- Turns the battery tail of a climbing robot, ±60° about once a second.
- Datum: its axis, y up, with the tail hanging down.
- Pinion: acetal, 15 teeth, module 1, 20°, profile shift +0.3, centres 57.5 mm apart.
- Shaft: 7.08 mm seat, up against a collar. The tail's flat back lies 5 mm in front of that collar.
- Tail: M3 screws at radius 29, 45° below the horizontal on each side; two 3 mm dowels at radius 14, upper right and lower left at 45°.
- Torque: 1.42 N m at most from the motor, reversing; up to 1.6 N m when the tail strikes its end buffers.
- Room round it: radius 52.5.
- Runs dry at 10 to 35 °C; weight matters.
- 5 a year.

The centres give 2 × 57.5 − 15 = 100 teeth. The pinion is shifted +0.3, so this gear takes −0.3 and the distance holds. Acetal runs dry and is light. A spoked blank is milled from sheet and faced to 5 mm, then hobbed on its bore. Teeth thinned by 0.08 leave room for the plastic to grow when warm.

Eight spokes join hub and rim. The four diagonal ones are 8 mm wide, as three of them carry the tail's fixings; the others are 3. Threads cut in acetal would wear, so the screw holes are 4 mm, for brass inserts.

The dowels take the torque: 1.6 / 0.028 = 57 N each in a strike, or 3.8 MPa on the plastic. Their holes are 2.97 mm, so the pins stay tight through every reversal. A groove 2 mm deep behind the rim saves weight and leaves the teeth their full width.

The part in CadQuery (millimetres):

```python
"""Tail gear."""

import math
import cadquery as cq

SIDES = (-1, 1)
LEAD_IN = 0.3
MODULE = 1
GEAR_TEETH = 100
PRESSURE_ANGLE = 20
SHIFT, BACKLASH = 0.3, 0.08
GEAR_T = 5
GEAR_BORE = 7
GEAR_HUB_R, GEAR_RIM_R, GEAR_FILLET = 14, 41, 2
SPOKE_W, SPOKE_WIDE = 3, 8
REBATE_R, REBATE_W, REBATE_DEEP = 45.5, 6, 2  # lightens the rim on the wall side
ROOT_SCREW_R = 29
INSERT_D = 4
ROOT_SCREWS = [(s * ROOT_SCREW_R * math.sqrt(0.5), -ROOT_SCREW_R * math.sqrt(0.5)) for s in SIDES]
TAIL_DOWEL_D = 3
TAIL_DOWEL_R = 14
TAIL_DOWEL_GRIP = 0.03
TAIL_DOWELS = [(s * TAIL_DOWEL_R * math.sqrt(0.5),) * 2 for s in SIDES]


def rims(part, diameter):
    """The circular edges of one diameter on the underside."""
    return part.faces("<Z").edges("%CIRCLE").filter(lambda e: abs(2 * e.radius() - diameter) < 1e-4).vals()


def tip_radius(teeth, shift):
    return MODULE * (teeth / 2 + 1 + shift)


def tooth_outline(teeth, shift):
    """An involute spur outline with a tooth on +x."""
    pitch, pressure = MODULE * teeth / 2, math.radians(PRESSURE_ANGLE)
    base, root, tip = pitch * math.cos(pressure), pitch - MODULE * (1.25 - shift), tip_radius(teeth, shift)
    involute = lambda a: math.tan(a) - a
    thick = MODULE * (math.pi / 2 + 2 * shift * math.tan(pressure)) - BACKLASH
    half = lambda r: thick / (2 * pitch) + involute(pressure) - involute(math.acos(base / r))
    polar = lambda r, a: (r * math.cos(a), r * math.sin(a))
    step, middle = 2 * math.pi / teeth, (root + tip) / 2
    outline = cq.Workplane("XY").moveTo(*polar(root, -half(root)))
    for a in (k * step for k in range(teeth)):
        outline = (
            outline.threePointArc(polar(middle, a - half(middle)), polar(tip, a - half(tip)))
            .threePointArc(polar(tip, a), polar(tip, a + half(tip)))
            .threePointArc(polar(middle, a + half(middle)), polar(root, a + half(root)))
            .threePointArc(polar(root, a + step / 2), polar(root, a + step - half(root)))
        )
    return outline.close()


def gear_windows():
    windows = cq.Workplane("XY").circle(GEAR_RIM_R).circle(GEAR_HUB_R).extrude(GEAR_T)
    for angle in range(0, 180, 45):
        spoke = cq.Workplane("XY").rect(3 * GEAR_RIM_R, SPOKE_WIDE if angle % 90 else SPOKE_W).extrude(GEAR_T)
        windows = windows.cut(spoke.rotate((0, 0, 0), (0, 0, 1), angle))
    return windows.edges("|Z").fillet(GEAR_FILLET)


rebate = cq.Workplane("XY").circle(REBATE_R).circle(REBATE_R - REBATE_W).extrude(REBATE_DEEP)
gear = (
    tooth_outline(GEAR_TEETH, -SHIFT)
    .extrude(GEAR_T)
    .cut(gear_windows())
    .cut(rebate)
    .faces(">Z")
    .workplane(origin=(0, 0, 0))
    .hole(GEAR_BORE)
    .pushPoints(ROOT_SCREWS)
    .hole(INSERT_D)
    .pushPoints(TAIL_DOWELS)
    .hole(TAIL_DOWEL_D - TAIL_DOWEL_GRIP)
)
gear = gear.newObject(rims(gear, GEAR_BORE) + rims(gear, TAIL_DOWEL_D - TAIL_DOWEL_GRIP)).chamfer(LEAD_IN)

result = gear
```
